This is the underside of the duct that splits a pool robot's jet three ways. Below it is suction, above it up to 0.1 bar of pressure. Millimetres; x from the middle, y from the front axle, z from the ground.

- The duct's upper half is ABS. Its 2 mm wall ends at z 180, on a symmetrical outline through (61, 4), (64, 20), (129.6, 43), (129.6, 113) and (58, 104).
- Two bosses carry the duct at (±100, 72), z 178, cored for 4.2 screws.
- A barrel-shaped cowl of 54.4 radius rises through the floor. Its axis lies at z 176, its ends at y 9 and 99. At full swing, its trailing edge stands 54 degrees from upright, and the side that it has left must stay shut off from the suction. On the other side its window, through which the jet leaves, then reaches down to 52 degrees from upright, and must stay clear.
- For service, the duct is lifted by 30 and slid rearward over the cowl.

60,000 a year.

A closed duct cannot be moulded in one piece, so this floor is a separate 2 mm plate of ABS, the upper half's own material, and the two are welded by ultrasound. A 2 mm high tongue inside the rim locates them. On each side, pressure pushes down with about 0.01 x 5,800 = 58 N, which the weld and the two bosses take.

The opening for the cowl is what matters. A plain hole would let the pump draw unfiltered pool water in through the idle outlet, on the side that the cowl has left. So a collar, 0.6 mm clear of the barrel, rises to 52 degrees from upright. The cowl's edge stops at 54, and the two still overlap by 2 degrees.

The collar's front has an arched notch, 55 mm in radius and centred 30 mm below the cowl's axis. Through it the lifted duct slides back over the cowl.

The part in CadQuery (millimetres):

```python
"""Duct floor."""

import math
import cadquery as cq

DRAFT, FINE_DRAFT = 1, 0.6
CLEAR = {4.2: 4.6, 4: 4.5, 3.5: 3.9, 3: 3.4, 2.9: 3.3}
CORNER_R = 1
OUTLET_END_X = 130
PUMP_Y = 54
PORT_ARC = 52
COWL_Z = 176
COWL_R = 52
COWL_WALL = 2.4
COWL_HALF_L = 45
DUCT_PLAY = 0.6
DUCT_PLAN = [(61, 4), (64, 20), (OUTLET_END_X - 0.4, 43), (OUTLET_END_X - 0.4, 113), (58, 104)]
DUCT_Z = 178
DUCT_WALL = 2
DUCT_SCREW = (100, 72)
DUCT_LIFT = 30  # raised this far, the duct slides back over the cowl


def sin(a):
    return math.sin(math.radians(a))


def cos(a):
    return math.cos(math.radians(a))


def tan(a):
    return math.tan(math.radians(a))


DUCT_RIM = DUCT_Z + DUCT_WALL
DUCT_OUTLINE = DUCT_PLAN + [(-x, y) for x, y in DUCT_PLAN[::-1]]
COWL_AT = (0, PUMP_Y, COWL_Z)


def duct_slab(z0, z1, inset=0.0):
    """The duct's outline with rounded corners, its sides moved inward by inset, from z0 to z1."""
    wire = cq.Wire.makePolygon([cq.Vector(x, y, z0) for x, y in DUCT_OUTLINE], close=True)
    wire = wire.fillet2D(5, wire.Vertices())
    if inset:
        wire = wire.offset2D(-inset)[0]
    return cq.Workplane(obj=cq.Solid.extrudeLinear(wire, [], cq.Vector(0, 0, z1 - z0)))


def drafted_slab(half):
    """The room between two end faces, so far from the pump's axis at the height of the cowl's."""
    low, high = half + 40 * tan(FINE_DRAFT), half - 60 * tan(FINE_DRAFT)
    return (
        cq.Workplane("YZ", origin=COWL_AT)
        .polyline([(-low, -40), (low, -40), (high, 60), (-high, 60)])
        .close()
        .extrude(80, both=True)
    )


def drum(r, length):
    """A cylinder about the cowl's axis, between drafted end faces."""
    return cq.Workplane("XZ", origin=COWL_AT).circle(r).extrude(60, both=True).intersect(drafted_slab(length))


def duct_arch():
    """The notch in the duct's front that passes over the cowl; the cowl's end face covers it."""
    return (
        cq.Workplane("XZ", origin=(0, 0, COWL_Z - DUCT_LIFT))
        .circle(COWL_R + COWL_WALL + DUCT_PLAY)
        .extrude(-12)
    )


out, half = COWL_R + COWL_WALL + DUCT_PLAY, COWL_HALF_L + DUCT_PLAY

floor = (
    duct_slab(DUCT_Z, DUCT_RIM)
    .union(duct_slab(DUCT_Z, DUCT_RIM + 2, DUCT_WALL + 0.15))  # the tongue that locates the ultrasonic weld; the ridge that melts is not drawn
    .cut(duct_slab(DUCT_RIM, DUCT_RIM + 3, DUCT_WALL + 1.8))
    .cut(cq.Workplane("XY", origin=(0, 55, DUCT_RIM)).rect(2 * (out + 1), 110).extrude(3))
)

# A collar hugs the cowl up to where its window ends at full swing, so that the idle side stays shut off from the suction.
collar_room = (
    cq.Workplane("XY", origin=(0, PUMP_Y, DUCT_Z + 1))
    .rect(140, 120)
    .extrude(COWL_Z + out * cos(PORT_ARC - 1) - (DUCT_Z + 1))
)
floor = floor.union(drum(out + DUCT_WALL, half + DUCT_WALL + 0.25).intersect(collar_room))
floor = floor.edges(
    cq.selectors.BoxSelector(
        (-out - DUCT_WALL - 0.5, PUMP_Y - 5, DUCT_RIM - 0.1),
        (out + DUCT_WALL + 0.5, PUMP_Y + 5, DUCT_RIM + 0.1),
    )
).fillet(CORNER_R)

foot, tip = 0.25, 0.25 - 30 * tan(DRAFT)
mouth = (
    cq.Workplane("XY", origin=(0, PUMP_Y, COWL_Z + 20))
    .rect(2 * (out * sin(PORT_ARC) + foot), 2 * (60 + foot))
    .workplane(offset=30)
    .rect(2 * (out * sin(PORT_ARC) + tip), 2 * (60 + tip))
    .loft(ruled=True)
    .intersect(drafted_slab(half))
)
screw_holes = (
    cq.Workplane("XY", origin=(0, 0, DUCT_Z))
    .pushPoints([DUCT_SCREW, (-DUCT_SCREW[0], DUCT_SCREW[1])])
    .circle(CLEAR[4.2] / 2)
    .extrude(8)
)
floor = floor.cut(drum(out, half).union(mouth)).cut(duct_arch()).cut(screw_holes)

result = floor
```
